One cap a machine, 300 a year, closes the top of an upright axis: a housing 104 mm wide and 40 deep, a motor box of the same width behind it, and a front cover 73 wide. From the middle of the housing's back, the box reaches 72 back and the cover's face 49 forward. M3 threads wait in the housing at 30 to each side and 4 forward, in the box at 47.5 to each side, 4.5 and 67.5 back, and in a lug behind the cover at 20 to each side and 36 forward. A 6 mm cord at −24 across and a 6 mm air tube at −39 climb forward through the cap, from 65 back and 5 under its underside to about 30 back and 15 over it; their edges must not chafe.

The cap follows the outlines below it: 104 mm wide over housing and box, then stepped in to 73 mm to cover the end of the front cover. Corners are rounded, since this is the top of a moving head. A flat piece with this outline and no bends is milled from 6061-T6 plate, 8 mm thick.

Eight M3 screws hold it or the lug. All are countersunk, so the top stays smooth where the cord sweeps over it.

The cord and tube don't rise straight; they cross the plate at a slant. Each therefore gets a slot 10 mm wide and 34 long, from 32 to 66 mm back, instead of a round hole. The width leaves room for an edge grommet round a 6 mm line, and 5 mm of metal stays between the slots.

The part in build123d (millimetres):

```python
"""Z top cap."""

from collections import namedtuple
from build123d import *

COVER_W = 73
COVER_T = 8
Z_HALF = 52
Z_DEEP = 40
Z_WALL = 8
Z_TOP_T = 8
Z_TOP_SCREW_X = 30
BOX_D = 72
BOX_PORT_X, BOX_PORTS_Y = 47.5, (4.5, 67.5)
LUG_T = 10
LUG_SCREW_X = 20
CORD_X, AIR_X, CORD_SLOT_Y, CORD_SLOT_L = -24, -39, 49, 34
UP = (0, 0, 1)
RIGHT = (1, 0, 0)
BACK = (0, 1, 0)
PITCH = {3: 0.5, 4: 0.7, 5: 0.8, 6: 1}
CLEARANCE = {3: 3.4, 4: 4.5, 5: 5.5, 6: 6.6}
COUNTERBORE = {3: 6, 4: 8, 5: 9.5}
COUNTERSINK = {3: 6.72, 4: 8.96}  # ISO 10642
DRILL_POINT = 0.3  # a 118 degree drill's tip, in diameters
Holes = namedtuple("Holes", "kind way points d depth through head sink short", defaults=(True, None, 0, False))  # way: out of the face they start in
Pocket = namedtuple("Pocket", "place w h r depth through", defaults=(True,))  # a rounded rectangle, down from its place


def clear(m, way, points, depth, head=0, sunk=False):
    return Holes("drill", way, points, CLEARANCE[m], depth, True, (COUNTERBORE[m], head) if head else None, COUNTERSINK[m] if sunk else 0)


def core_depth(holes):
    """A blind thread's core hole runs on under the tap; a short one, close under a face, only as far as the tap needs."""
    return holes.depth + (1.5 if holes.short else 2) * PITCH[holes.d]


def facing(point, way, along=None):
    """A place whose z points along way."""
    return Plane(point, x_dir=along or (BACK if abs(way[0]) > 0.9 else RIGHT), z_dir=way).location


def grid(xs, ys, zs):
    return [(x, y, z) for x in xs for y in ys for z in zs]


def pair(size, about=0):
    return (about - size, about + size)


def shape(corners):
    """A sketch through corners (a, b) or (a, b, radius)."""
    with BuildSketch() as flat:
        with BuildLine():
            Polyline(*[c[:2] for c in corners], close=True)
        make_face()
        for radius in {c[2] for c in corners if len(c) > 2 and c[2]}:
            spots = [Vector(c[:2]) for c in corners if c[2:] == (radius,)]
            fillet([v for v in flat.vertices() if any((Vector(v) - s).length < 1e-6 for s in spots)], radius)
    return flat.sketch


def symmetric(half):
    return [*half, *[(-c[0], *c[1:]) for c in half[::-1]]]


def prism(sketch, plane, length, mode=Mode.ADD):
    extrude(plane * sketch, amount=length, dir=plane.z_dir, mode=mode)


def turned(corners):
    """A solid of revolution about z from corners (r, z)."""
    with BuildPart() as body:
        revolve(Plane.XZ * shape(corners), Axis.Z)
    return body.part


def drill(*patterns, pointed=False):
    for h in patterns:
        r = h.d / 2
        if h.head:
            mouth = [(h.head[0] / 2, 0), (h.head[0] / 2, -h.head[1]), (r, -h.head[1])]
        else:
            mouth = [(h.sink / 2, 0), (r, r - h.sink / 2)] if h.sink else [(r, 0)]
        end = [(r, -h.depth)]
        if h.kind == "tap" and not h.through:
            end += [((h.d - PITCH[h.d]) / 2, -h.depth), ((h.d - PITCH[h.d]) / 2, -core_depth(h))]
        if h.kind == "ream" and not h.through:
            end += [(r - 0.1, -h.depth)]
        tip = DRILL_POINT * 2 * end[-1][0] * (pointed or h.kind == "ream" and not h.through)
        cutter = turned([(0, 0), *mouth, *end, (0, end[-1][1] - tip)])
        with Locations(*[facing(p, h.way) for p in h.points]):
            add(cutter, mode=Mode.SUBTRACT)


def rounded(w, h, r):
    with BuildSketch() as flat:
        if w == h == 2 * r:
            Circle(r)
        elif min(w, h) <= 2 * r:
            SlotOverall(max(w, h), min(w, h), rotation=90 * (h > w))
        else:
            RectangleRounded(w, h, r) if r else Rectangle(w, h)
    return flat.sketch


def sink(*pockets):
    for p in pockets:
        prism(rounded(p.w, p.h, p.r), Plane(p.place), -p.depth, Mode.SUBTRACT)


box_ports = lambda z: grid(pair(BOX_PORT_X), BOX_PORTS_Y, [z])
LUG_Y = -Z_DEEP - 1


def z_cap_outline(back):
    return symmetric([(COVER_W / 2, LUG_Y - COVER_T, 4), (COVER_W / 2, -Z_DEEP, 3.5), (Z_HALF, -Z_DEEP, 1), (Z_HALF, back, 1)])


lug_screws = lambda z: grid(pair(LUG_SCREW_X), [LUG_Y + LUG_T / 2], [z])
Z_TOP_HOLES = {
    "housing": clear(3, UP, grid(pair(Z_TOP_SCREW_X), [-Z_WALL / 2], [Z_TOP_T]) + box_ports(Z_TOP_T), Z_TOP_T, sunk=True),
    "lug": clear(3, UP, lug_screws(Z_TOP_T), Z_TOP_T, sunk=True),
}
Z_TOP_SLOTS = [Pocket(Location((x, CORD_SLOT_Y, Z_TOP_T)), 10, CORD_SLOT_L, 5, Z_TOP_T) for x in (CORD_X, AIR_X)]

with BuildPart() as cap:
    prism(shape(z_cap_outline(BOX_D)), Plane.XY, Z_TOP_T)
    sink(*Z_TOP_SLOTS)
    drill(*Z_TOP_HOLES.values())

result = cap.part
```
